Design the arm by which an operator turns the worm shaft of a dividing head and sets a sprung index pin over any hole circle from 30 to 60 mm radius. The shaft, 13.96 mm in diameter with two flats 9.96 mm apart, stands 9.5 mm out of a 23 mm spacer on which the arm rests, and an M6 screw with a 21 mm washer clamps the arm from the shaft's end. The pin's handle has a 12.98 mm nose below a 19 mm shoulder and must be held square to the arm, without turning; up to 6 Nm passes between pin and shaft. The machine table can come within 78 mm of the shaft's axis with the worm in mesh, and within 72.8 mm with the worm swung out, hands and coolant wet the arm daily, and 400 are needed each year.

The arm must slide along the shaft's flats to change circle, and still turn the shaft without slip. A 10 mm slot, 55 mm long overall, does both: it lets the pin stand from 28 to 63 mm from the axis, and its sides drive the flats. At 6 Nm the flats' corners, 9.8 mm apart, press with 6/0.0098 = 610 N, so I use C45 steel, milled from flat bar and satin chromed against coolant.

It is 10 mm thick, 0.5 mm more than the shaft stands out, so the washer clamps the arm and not the shaft's end. The 21 mm width leaves 5.5 mm on each side of the slot for spacer and washer to grip.

The handle's nose fits a 13 mm hole in a 24 mm eye. An M4 set screw through the eye's 5.5 mm wall holds it. Set on the 60 mm circle, the eye ends at 72 mm and passes 6 mm above the table with the worm in mesh, but only 0.8 mm above it with the worm swung out. Slid right out to 63 mm, the arm would end at 75 mm and strike the table, so it must be clamped on a circle before the worm is swung out.

CAD program (OpenSCAD, mm):

```openscad
// Crank.

$fn = 96;

CIRCLES = [[15, 30], [16, 36], [17, 42], [18, 48], [19, 54], [20, 60]];  // holes, radius
CRANK_T = 10;
CRANK_W = 21;
CRANK_EYE = 24;
CRANK_R = lookup(20, CIRCLES);
CRANK_FLATS = 10;
CRANK_SLOT = [-8, 37];
CRANK_TAIL = -11;
BARREL_NOSE_D = 13;
ALONG_Y = [-90, 0, 0];
FILLET = 12;
eps = 0.01;

module slot(ends, width) {
    hull()
        for (x = ends)
            translate([x, 0]) circle(d = width);
}

module bore(d, start, end) {
    translate([0, 0, start]) cylinder(d = d, h = end - start);
}

module outline() {
    difference() {
        offset(r = -FILLET) offset(delta = FILLET)
            union() {
                slot([CRANK_TAIL, CRANK_R], CRANK_W);
                translate([CRANK_R, 0]) circle(d = CRANK_EYE);
            }
        slot(CRANK_SLOT, CRANK_FLATS);
    }
}

module crank() {
    difference() {
        linear_extrude(CRANK_T) outline();
        translate([CRANK_R, 0, 0]) bore(BARREL_NOSE_D, -eps, CRANK_T + eps);
        translate([CRANK_R, 0, CRANK_T / 2]) rotate(ALONG_Y) bore(4, -CRANK_EYE, 0);
    }
}

crank();
```
